Four screw jacks raise a vehicle's table with 5.8 kN in all, and one base has to carry them together with their shared drive and the table's guides. Measured from its centre, it rests on columns at ±390 / ±345 mm with M10 screws; jack spindles stand at ±310 / ±280, in housings 90 mm square centred on ±300 / ±280, and their 32 mm tubes reach down through the base; three bevel gearboxes 82 mm square stand at 0 and ±280 on the cross axis, and ball bushings of 45 mm, flanged below, at ±390 / ±270. All the shafts between these units must lie in line, and each unit but the middle gearbox must slide 28 mm along its shaft onto a coupling. The middle gearbox carries the motor, which is 80 mm square, reaches to y = −260 mm and lies underneath only 1 mm higher than the gearbox's foot. An energy chain passes through between x = −174 and 44 mm, y = 83 and 179 mm, and one end of it hangs from the base by a bracket with two M5 screws at x = −206, y = 96 and 166 mm; 20 bases a year.

Alignment decides this part more than strength does: each jack stands only 103 from its column, so its 1.45 kN makes 150 N m. One flat S235 plate, 12.7 thick and 864 by 770, carries everything, and nothing is welded to it that could warp it later.

Laser cutting gives the outline, two windows of 416 × 300 and two notches in the sides. One window lets the energy chain through, the other clears the motor, whose underside lies 1 below the plate's upper face, and all of them save weight. Then the seats for the seven gear units are milled 2 deep in one set-up, with 0.1 of play, so the units' positions come from the machine and not from screw holes. Each seat is 28 longer one way: six units slide along theirs onto the couplings, and the middle gearbox's clears the motor's flange housing. This leaves each gearbox free one way across a shaft, where its 9 mm holes would let it stand 0.5 out of line, so it must be pushed against the closed end of its seat before its M8 screws are tightened. The bushings' bores and the spot faces for their flanges are cut in a second set-up. Ten 6.6 holes hold the plate down on the mill.

The part in FreeCAD (millimetres):

```python
"""Lift base."""

import math
import FreeCAD as App
import Part
from FreeCAD import Vector

THICK = 12.7
CLEAR = {3: 3.4, 4: 4.5, 5: 5.5, 6: 6.6, 8: 9, 10: 11, 12: 13.5}
SINK, SEAT_PLAY = 2, 0.1  # milled seats in plate: depth, and play across what they locate


def four(u, v):
    return [(-u, -v), (u, -v), (u, v), (-u, v)]


def ring_of(circle, count, start=45):
    turns = [math.radians(start + 360 * k / count) for k in range(count)]
    return [(circle / 2 * math.cos(t), circle / 2 * math.sin(t)) for t in turns]


def around(centres, pattern):
    return [(x + u, y + v) for x, y in centres for u, v in pattern]


def both_ends(points):
    return [*points, *((-x, -y) for x, y in points)]


CROSS_Y = 345
GUIDES = four(390, 270)
GUIDE_FIT = 0.02
BUSHING_D = 45
BUSHING_FLANGE = (74, 10)
BUSHING_HOLES = ring_of(60, 4)
BASE = (432, 385)
COLUMNS = four(GUIDES[2][0], CROSS_Y)
LINE = 280
WORM_OFFSET = 30
SHAFT_H = 41
SLIDE_ON = 28
JACKS, JACK_W, JACK_OFF, GEARBOX_HOLES = four(LINE + WORM_OFFSET, LINE), 90, -10, four(30, 30)
JACK_HOLES = [(x, y) for x in (-46, 27) for y in (-34, 34)]
LIFT_CHAIN_X = -65
LIFT_CHAIN_Y = 131
LIFT_CHAIN_R = 100
LIFT_CHAIN_H = 18
HANGER_HOLES = [(-50, -35), (-50, 35)]


def holes(d, a, b, at):
    return [Part.makeCylinder(d / 2, b - a, Vector(x, y, a)) for x, y in at]


def window(z, w, h, r, at, depth):
    """Rounded rectangles at height z, as solids to cut or raise."""
    box = Part.makeBox(w, h, abs(depth), Vector(-w / 2, -h / 2, min(z, z + depth)))
    corners = [e for e in box.Edges if e.BoundBox.ZLength > abs(depth) / 2]
    block = box.makeFillet(r, corners)
    return [block.translated(Vector(x, y, 0)) for x, y in at]


def seats(z, depth, length, width, at, r):
    """Milled seats in a plate's face at z; a negative depth goes down."""
    return window(z, length, width, r, at, depth)


def both_sides(points):
    return [(s * x, y) for s in (-1, 1) for x, y in points]


JACK_SCREWS = both_ends(around(JACKS[1:3], JACK_HOLES))
GEARBOX_SCREWS = around([(-LINE, 0), (0, 0), (LINE, 0)], GEARBOX_HOLES)
BUSHING_SCREWS = around(GUIDES, BUSHING_HOLES)
GEAR_SEAT, JACK_SEAT, GEAR_SEAT_R = 2 * SHAFT_H + SEAT_PLAY, JACK_W + SEAT_PLAY, 4
BASE_SEATS = [(GEAR_SEAT, GEAR_SEAT + SLIDE_ON, [(0, -SLIDE_ON / 2)]), (GEAR_SEAT + SLIDE_ON, GEAR_SEAT, both_sides([(LINE + SLIDE_ON / 2, 0)])),
              (JACK_SEAT, JACK_SEAT + SLIDE_ON, four(LINE + WORM_OFFSET + JACK_OFF, LINE + SLIDE_ON / 2))]
BASE_CLAMPS = four(300, 150) + [(-130, 0), (130, 0)] + four(400, 218)  # it is screwed to the mill's plate through these
BASE_HANGER = LIFT_CHAIN_X - LIFT_CHAIN_R + LIFT_CHAIN_H / 2
BASE_HANGER_SCREWS = around([(BASE_HANGER, LIFT_CHAIN_Y)], HANGER_HOLES)


def lift_base_blank():
    plate = window(0, 2 * BASE[0], 2 * BASE[1], 30, [(0, 0)], THICK)[0]
    plate = plate.cut([
        *window(0, 416, 300, 30, [(20, -210), (20, 210)], THICK),
        *window(0, 190, 410, 30, both_ends([(BASE[0], 0)]), THICK),
        *window(0, 36, 36 + SLIDE_ON, 17, four(LINE + WORM_OFFSET, LINE + SLIDE_ON / 2), THICK),
    ])
    return plate.cut([
        *holes(BUSHING_D + GUIDE_FIT, 0, THICK, GUIDES),
        *holes(CLEAR[10], 0, THICK, COLUMNS),
        *holes(CLEAR[8], 0, THICK, JACK_SCREWS + GEARBOX_SCREWS),
        *holes(CLEAR[6], 0, THICK, BASE_CLAMPS),
        *holes(6, 0, THICK, BUSHING_SCREWS),
        *holes(5, 0, THICK, BASE_HANGER_SCREWS),
    ])


def make_lift_base():
    part = lift_base_blank()
    for seat in BASE_SEATS:
        part = part.cut(seats(THICK, -SINK, *seat, GEAR_SEAT_R))
    part = part.cut(holes(BUSHING_FLANGE[0] + 2, 0, SINK, GUIDES))
    return part.removeSplitter()


result = make_lift_base()
Part.show(result)
```
